The visible top of a robot vacuum cleaner behind its lid. It also keeps the lid's hinges in place. Datum: robot centre, y rearward, heights from the black frame on which the panel lies.

- The frame's top is a disc of radius 138.
- Frame ribs, 2.8 high, border the panel. One ends at y 1.2. The other runs round the lid, 1.6 outside the lines through (±98, 0) and (±74.3, 67.5), with rear corners of radius 13.6.
- The lid's top lies at 3.0.
- The frame has slots 3.25 wide, 4.85 long and 3 deep at (±110, 30) and (±55, 105), pointing at (0, 67).
- Three hinges at x 0 and ±52, y 75.5, lie in open cradles 4.2 wide. Each is 20 wide, with a trunnion 4 in diameter and 4 long on either side. The trunnions' tops lie at −1.0, and nothing else holds them down.
- The lid opens by 96°, until the hinges' necks meet the panel's lower front edge, which is its stop. Its free edge is 109 from the hinges' axis.
- It is the face that the buyer sees first; 50,000 a year.

The panel must lie flush with the lid, so it is 3 mm thick. I mould it in PC-ABS with the face in a polished cavity.

It follows the frame's ribs with a gap of 0.1 mm. A plate this wide shrinks by an amount that scatters, so it has four 3 mm pegs without draft. Each stands in a slot that points at the panel's middle: the slots fix where the panel sits and let its size vary. Glue on the frame then holds it. It must also run along the front edge, beside each hinge, because the open lid pries there: 10 N at its free edge act 109 mm from the hinges' axis, and the necks touch the panel 6.6 mm from it, so they lift it with about 165 N.

Six short fingers under the panel reach 0.9 mm down into the cradles and end 0.1 mm above the trunnions, so the hinges turn freely but can't lift. They stop 0.7 mm short of each hinge's neck, which has to swing between them. The outer top edge is bevelled by about half a millimetre.

About 1.5 mm, half the wall, is the most that should stand behind gloss; more shows as sink marks in the polished face. Solid pegs would be as thick as the plate, so each has a core hole of 1.5 mm, 3.5 mm deep from its tip, which leaves a wall of about 0.75 mm round it. Fingers that fill the cradles would be 3.8 mm wide; these are 1.5 mm, centred over the trunnions, where they still meet the trunnions' tops.

CAD program (build123d, mm):

```python
"""Rear panel. Here z counts from the floor; the top of the frame on which the panel lies is at z 81."""

import math
from build123d import *

SIDES = (1, -1)  # left, right
DRAFT, LEAD_IN = 0.6, 0.3
BODY_R, HEIGHT = 163, 84
DISC_R = 138
PANEL_Z = 81
LID_TIP, LID_FRONT, LID_REAR = 98, -34.7, 67.5  # middle of the black line round the lid
LID_FRONT_X, LID_REAR_X, LID_CORNER = 81, 74.3, 12
LID_GAP = 1.5
SEAM_W = 2.4
HINGE, NECK_PLACES, NECK_W, NECK_T, NECK_EYE_R = (75.5, 78), (52, 0, -52), 20, 3.6, 2.2  # goosenecks under the rear panel
TRUNNION_D = 4
TRUNNION_L = 4
BUTTON_Y, BUTTON_W, BUTTON_H, BUTTON_CORNER = -86, 31, 20, 8.5
PANEL_PEGS, PANEL_PEG_D = ((110, 30), (55, 105)), 3
PEG_CORE_D, PEG_CORE_L, FINGER_T = 1.5, 3.5, 1.5  # no more than half the wall stands behind the gloss face, or it shows sink marks


def mirrored(*points):
    return [(side * x, y) for x, y in points for side in SIDES]


def rect(x0, x1, y0, y1, corner=0):
    with BuildSketch() as sketch:
        with Locations(((x0 + x1) / 2, (y0 + y1) / 2)):
            Rectangle(abs(x1 - x0), abs(y1 - y0))
        if corner:
            fillet(sketch.vertices(), corner)
    return sketch.sketch


def centred(at, width, depth, corner=0):
    return rect(at[0] - width / 2, at[0] + width / 2, at[1] - depth / 2, at[1] + depth / 2, corner)


def discs(points, diameter):
    with BuildSketch() as sketch:
        with Locations(*points):
            Circle(diameter / 2)
    return sketch.sketch


def polygon(*points):
    clockwise = sum((b[0] - a[0]) * (b[1] + a[1]) for a, b in zip(points, points[1:] + points[:1])) > 0
    with BuildSketch() as sketch:
        Polygon(*(points[::-1] if clockwise else points), align=None)
    return sketch.sketch


def prisms(outlines, z0, z1, draft=DRAFT, plane=Plane.XY):
    """Solids on outlines that lie at z0 of the plane and narrow by the draft on their way to z1."""
    solids = []
    for face in (face for outline in (outlines if isinstance(outlines, list) else [outlines]) for face in outline.faces()):
        solid = Solid.extrude(Pos(0, 0, z0) * face, (0, 0, z1 - z0))
        if draft:
            walls = [wall for wall in solid.faces() if abs(wall.normal_at().Z) < 1e-6]
            solid = solid.draft(walls, Plane((0, 0, z0), z_dir=(0, 0, z1 - z0)), draft)
        solids.append(plane * solid)
    return solids


def pad(outlines, z0, z1, draft=DRAFT, plane=Plane.XY):
    add(prisms(outlines, z0, z1, draft, plane))


def pocket(outlines, z0, z1, draft=DRAFT, plane=Plane.XY):
    add(prisms(outlines, z0, z1, draft, plane), mode=Mode.SUBTRACT)


def turned(*profile, at=(0, 0)):
    """The solid that a profile of (radius, z) gives about an upright axis."""
    return Pos(*at) * Solid.revolve((Plane.XZ * polygon(*profile)).face(), 360, Axis.Z)


def pegs(points, diameter, z0, z1, plane=Plane.XY):
    """Pins without draft, with a lead-in at their tip z1."""
    radius, way = diameter / 2, math.copysign(1, z1 - z0)
    add([plane * turned((0, z0), (radius, z0), (radius, z1 - way * LEAD_IN), (radius - LEAD_IN, z1), (0, z1), at=at) for at in points])


def lid_outline(out):
    with BuildSketch() as sketch:
        add(polygon((LID_FRONT_X, LID_FRONT), (LID_TIP, 0), (LID_REAR_X, LID_REAR), (-LID_REAR_X, LID_REAR), (-LID_TIP, 0), (-LID_FRONT_X, LID_FRONT)))
        offset(amount=out, kind=Kind.INTERSECTION)
        fillet(sketch.vertices().filter_by(lambda corner: abs(corner.Y) > 10), LID_CORNER + out)
        fillet(sketch.vertices().filter_by(lambda corner: abs(corner.Y) < 10), 5 + out)
    return sketch.sketch


def button_outline(out):
    return centred((0, BUTTON_Y), BUTTON_W + 2 * out, BUTTON_H + 2 * out, BUTTON_CORNER + out)


def panel_pegs(way):
    return mirrored(*[(x, way * y) for x, y in PANEL_PEGS])


def neck_outlines(out):
    """The goosenecks of the lid, seen from above."""
    return [rect(x - NECK_W / 2 - out, x + NECK_W / 2 + out, LID_REAR - LID_GAP - NECK_T - out, HINGE[0] + NECK_EYE_R + out) for x in NECK_PLACES]


def finger_bars():
    """Bars along the middle of the trunnions, seen from above; the room of each neck parts its bar into two fingers."""
    return [centred((x, HINGE[0]), NECK_W + 2 * (TRUNNION_L - 0.1), FINGER_T) for x in NECK_PLACES]


way = 1

with BuildPart() as plate:
    add(turned((0, PANEL_Z), (DISC_R, PANEL_Z), (DISC_R - 0.05, HEIGHT - 0.5), (DISC_R - 0.6, HEIGHT), (0, HEIGHT)))
    pocket([rect(-BODY_R, BODY_R, way * (SEAM_W / 2 + 0.1), -way * BODY_R), lid_outline(LID_GAP + 0.2)], PANEL_Z, HEIGHT, 0)
    pegs(panel_pegs(way), PANEL_PEG_D, PANEL_Z, PANEL_Z - 3)
    pocket(discs(panel_pegs(way), PEG_CORE_D), PANEL_Z - 3, PANEL_Z - 3 + PEG_CORE_L)  # cores of the pegs
    if way < 0:
        pocket(button_outline(0.25), PANEL_Z, HEIGHT, 0)
        pocket(button_outline(0.25), HEIGHT - 1.2, HEIGHT, -45)
    else:  # fingers that hold the trunnions in their cradles
        pad(Sketch() + finger_bars() - neck_outlines(0.7), PANEL_Z, HINGE[1] + TRUNNION_D / 2 + 0.1, 0)

result = plate.part
```
